A tubular parking leg is held on a 22 mm cross shaft by a single M6 bolt, which runs through leg and shaft at right angles to both. The leg's end is bored to 37.5 mm for 40 mm, with the shaft's axis halfway. Fill that space so that the joint stays tight: a 250 N knock at the foot, 202 mm from the shaft, twists it with 50 N·m. It will be welded to the mild-steel leg. Twenty a year.

In a bare tube the bolt would cross a gap of nearly 8 mm on each side of the shaft. Tightening it would squash the tube, and a knock would bend the bolt. A solid core closes the gap, so the bolt clamps steel and works in shear: 50 N·m across 22 mm is 2.3 kN at each side of the shaft.

I turn it from S235 bar, which welds to the leg without trouble. At 37.3 mm it slips into the seat with 0.2 mm of play, and a 0.5 mm chamfer on one end leads it in. It is 40 mm long, as long as the seat, which leaves almost 9 mm of steel beyond the shaft's hole at either end.

The 22.25 mm shaft hole and the 6.6 mm bolt hole are drilled after welding, together with the leg's.

The model, in FreeCAD:

```python
"""Leg core. Fills the leg's short end, so that the cross bolt clamps solid steel and is sheared, not bent."""

import FreeCAD as App
import Part
from FreeCAD import Vector

CLEAR = {4: 4.5, 5: 5.5, 6: 6.6, 8: 9}  # ISO 273 medium
LEG_TAIL = 20
CORE_PLAY = 0.2
SHAFT_PLAY = 0.25
SHAFT_EDGE = 0.5
LEG_SCREW = 6
SHAFT_D = 22
PIPE_SEAT = 37.5  # the leg's bored end; it cleans up the widest bore of EN 10219 pipe, and its seam
SHAFT_HOLE = SHAFT_D + SHAFT_PLAY
CORE_D = PIPE_SEAT - CORE_PLAY

core = Part.makeCylinder(CORE_D / 2, 2 * LEG_TAIL, Vector(0, 0, -LEG_TAIL))
top = [e for e in core.Edges if e.CenterOfMass.z > LEG_TAIL - 0.01]
core = core.makeChamfer(SHAFT_EDGE, top)
core = core.cut(Part.makeCylinder(SHAFT_HOLE / 2, 2 * CORE_D, Vector(0, -CORE_D, 0), Vector(0, 1, 0)))
core = core.cut(Part.makeCylinder(CLEAR[LEG_SCREW] / 2, 2 * CORE_D, Vector(-CORE_D, 0, 0), Vector(1, 0, 0)))

result = core.removeSplitter()
Part.show(result)
```
